In a prosthetic elbow, a flat cable 4.5 mm wide and 0.15 mm thick must pass from the fixed side plate over the rim of a turning arm plate to a cassette, which must be kept from turning. Taking the elbow axis and the side plate's inner face as datum, an M2 screw enters that face at radius 19.3 mm, in a radial gap 7.3 mm wide between two stop blocks; the arm's rim sweeps radius 26.3 mm, its hub 14 mm up to 0.5 mm from the face, and the outer cover begins at 28.9 mm. The cassette's slot, 7.3 mm wide and from radius 26.8 to 27.9 mm, starts 22.3 mm from the face and is 8 mm deep. Forces are a few newtons; 150 a year.

Only 2.6 mm lies between the turning rim and the cover, and the cable needs part of it, so the guide must be thin and still stiff. Stainless sheet of 0.6 mm does that; it is cut by laser as a strip and bent once.

The strip is 7 mm wide, which fits both the gap between the stop blocks and the cassette's slot with 0.3 mm to spare. The blocks' flanks therefore keep it from turning about its single screw. The leg's inner face stands at radius 26.8 mm, 0.5 mm clear of the rim, and its outer face at 27.4 mm, which leaves 0.5 mm in the slot for the cable. The leg is 29.3 mm long and so enters the slot by 7 mm. The foot ends at radius 15.8 mm, outside the hub. The bend is 0.6 mm inside, equal to the sheet.

CAD program (CadQuery, mm):

```python
"""Flex guide. Carries the flat cable over the arm plate's rim, and holds its cassette still."""

import cadquery as cq

PLATE_IN = 29.3
GUIDE_W = 7
GUIDE_T = 0.6
GUIDE_R = 26.8
GUIDE_SCREW_R = 19.3
CLEAR = {1.6: 1.8, 2: 2.4, 2.5: 2.9, 3: 3.4, 4: 4.5}

GUIDE_FOOT, GUIDE_LEG, GUIDE_BEND = GUIDE_SCREW_R - 3.5, PLATE_IN, 0.6

guide = (
    cq.Workplane("XZ")
    .moveTo(GUIDE_FOOT, 0)
    .lineTo(GUIDE_R - GUIDE_BEND, 0)
    .tangentArcPoint((GUIDE_R + GUIDE_T, GUIDE_BEND + GUIDE_T), relative=False)
    .lineTo(GUIDE_R + GUIDE_T, GUIDE_LEG)
    .lineTo(GUIDE_R, GUIDE_LEG)
    .lineTo(GUIDE_R, GUIDE_T + GUIDE_BEND)
    .tangentArcPoint((GUIDE_R - GUIDE_BEND, GUIDE_T), relative=False)
    .lineTo(GUIDE_FOOT, GUIDE_T)
    .close()
    .extrude(GUIDE_W / 2, both=True)
    .faces("<Z")
    .workplane(origin=(GUIDE_SCREW_R, 0, 0))
    .hole(CLEAR[2])
)

result = guide
```
